Please design the bar on which 24 data cables are tied down behind a patch panel. Datum: midway between its two support arms, 113 mm behind the panel's face and 25.5 mm above its lower edge; y runs rearward, z up.

- Arms: upright steel sheets with inner faces at x ±218.4, each with 2.2 mm holes at y 6.5 and 28.5, z −5.7. A lip on each arm reaches 5.4 mm inward, its top at z −9.9.
- Cables: they arrive from ports at 17.5 mm pitch, in sixes about x ±53.75 and ±161.25. Each needs its own place for a 2.5 mm tie, within 5 mm sideways of its port.

The cables together load the bar with 50 N, up or down, which must leave no permanent set. Edges must not cut their jackets. It conducts to earth through the arms and offers a spare M3 earth point at the rear. Indoor use, 50,000 a year.

Each cable gets a T-shaped tooth: a 5 mm neck for the tie and a 9.5 mm head that keeps it on. The neck is 4.5 mm long, 3.0 mm of it straight between the corner rounds.

Teeth at the ports' own pitch would leave only 2.5 mm of metal between the four openings. At 16.5 mm pitch, 9.5 mm remains, and no tooth is more than 4 mm off its port.

The bar is 1.2 mm DC01 from a progressive die, deburred for the cables' sake and nickelled for earth contact. Flat, its 22.5 mm of remaining section would sag about 80 mm under an even 50 N; a 12 mm fold along the rear brings that to about 0.6 mm. The fold's lower corners are cut off to clear the arms' lips.

Both ends fold down into 8.8 mm tabs for the rivets. A collar in the rear fold carries the spare M3 thread.

The model, in CadQuery:

```python
"""Cable bar. Origin: middle of the top's front edge. The rear edge and both ends are folded down."""

import cadquery as cq

SUPPORT_T = 1.2  # arms and bar
BEND_R = 1.0  # inside every fold
SUPPORT_BEND = BEND_R + SUPPORT_T
CORNER_R = 0.75  # punched corners
RELIEF_W = 1.6  # beside the bar's folds
GROUPS = 4
PORTS = 6
ARM_X = 219.6  # outer face
BAR_W = 2 * (ARM_X - SUPPORT_T)
BAR_Y = 113.0
BAR_D = 35.0
BAR_END_H = 8.8  # room for the rivets
BAR_FLANGE_H = 12.0
BAR_CUT_W, BAR_CUT_H = 8.0, 5.0  # off its corners, to clear the arms' lips
COMB_PITCH, COMB_Y, COMB_D = 108.5, 15.5, 12.5
TOOTH_PITCH = 16.5
TOOTH_NECK_W, TOOTH_NECK_L = 5.0, 4.5  # for ties up to 3.6 wide
TOOTH_HEAD_W, TOOTH_HEAD_L = 9.5, 3.5
BOND_X, BOND_DOWN = -178.0, 6.8  # the hole in the rear fold; tapped M3 as a spare earth point
RIVET_HOLE = 2.2
RIVET_DOWN, RIVET_PITCH = 5.7, 22.0
THREAD = 3.0
COLLAR_H = 1.2


def row(count, pitch):
    return [(i - (count - 1) / 2) * pitch for i in range(count)]


RIVET_YS = [BAR_Y + BAR_D / 2 + y for y in row(2, RIVET_PITCH)]


def flange(length, t, height):
    """Edge flange along x: it leaves a sheet (y = 0 to t) upward at z = 0 and turns toward +y, to y = height."""
    bend = BEND_R + t
    leg = (
        cq.Workplane("XY", origin=(0, bend, BEND_R))
        .box(length, height - bend, t, centered=(True, False, False))
        .edges("|Z and >Y")
        .fillet(CORNER_R)
    )
    return (
        cq.Workplane("XY")
        .moveTo(0, t / 2)
        .rect(length, t)
        .revolve(90, (0, bend, 0), (-1, bend, 0))
        .union(leg)
    )


def comb_outline():
    """One opening of the bar with its six T-shaped teeth, as (x, y) from the bar's front edge."""
    half, neck, head = PORTS * TOOTH_PITCH / 2, TOOTH_NECK_W / 2, TOOTH_HEAD_W / 2
    chin, crown = COMB_Y + TOOTH_NECK_L, COMB_Y + TOOTH_NECK_L + TOOTH_HEAD_L
    flank = [(neck, COMB_Y), (neck, chin), (head, chin), (head, crown)]
    tooth = [(-x, y) for x, y in flank] + flank[::-1]
    teeth = [(at + x, y) for at in row(PORTS, TOOTH_PITCH) for x, y in tooth]
    return [(-half, COMB_Y), *teeth, (half, COMB_Y), (half, COMB_Y + COMB_D), (-half, COMB_Y + COMB_D)]


top_w, top_d = BAR_W - 2 * SUPPORT_BEND, BAR_D - SUPPORT_BEND
outline = comb_outline()
comb = cq.Sketch().polygon([*outline, outline[0]]).vertices().fillet(CORNER_R)
rear = flange(top_w - RELIEF_W, SUPPORT_T, BAR_FLANGE_H)
end = flange(top_d - RELIEF_W / 2, SUPPORT_T, BAR_END_H)

bar = (
    cq.Workplane("XY")
    .moveTo(0, top_d / 2)
    .rect(top_w, top_d)
    .extrude(-SUPPORT_T)
    .pushPoints([(x, top_d) for x in row(2, top_w)])
    .rect(RELIEF_W, RELIEF_W)
    .cutBlind(-SUPPORT_T)
    .rarray(COMB_PITCH, 1, GROUPS, 1)
    .placeSketch(comb)
    .cutBlind(-SUPPORT_T)
)
bar = bar.union(rear.val().moved(cq.Location(cq.Plane((0, top_d, 0), (1, 0, 0), (0, 1, 0)))))
for side in (1, -1):
    place = cq.Plane((side * top_w / 2, (top_d - RELIEF_W / 2) / 2, 0), (0, -side, 0), (side, 0, 0))
    bar = bar.union(end.val().moved(cq.Location(place)))

corner = cq.Sketch().polygon(
    [(-BAR_CUT_W, 0), (0, -BAR_CUT_H), (BAR_CUT_W, 0), (0, BAR_CUT_H), (-BAR_CUT_W, 0)]
)
bar = bar.cut(
    cq.Workplane("XZ", origin=(0, BAR_D, 0))
    .pushPoints([(x, -BAR_FLANGE_H) for x in row(2, top_w - RELIEF_W)])
    .placeSketch(corner)
    .extrude(SUPPORT_T)
)
bar = bar.cut(
    cq.Workplane("YZ")
    .pushPoints([(y - BAR_Y, -RIVET_DOWN) for y in RIVET_YS])
    .circle(RIVET_HOLE / 2)
    .extrude(BAR_W, both=True)
)

bond = cq.Plane((BOND_X, BAR_D - SUPPORT_T, -BOND_DOWN), (1, 0, 0), (0, -1, 0))
bar = bar.union(cq.Workplane(bond).circle((THREAD + SUPPORT_T) / 2).extrude(COLLAR_H))
bar = bar.cut(cq.Workplane(bond).circle(THREAD / 2).extrude(2 * (SUPPORT_T + COLLAR_H), both=True))

result = bar
```
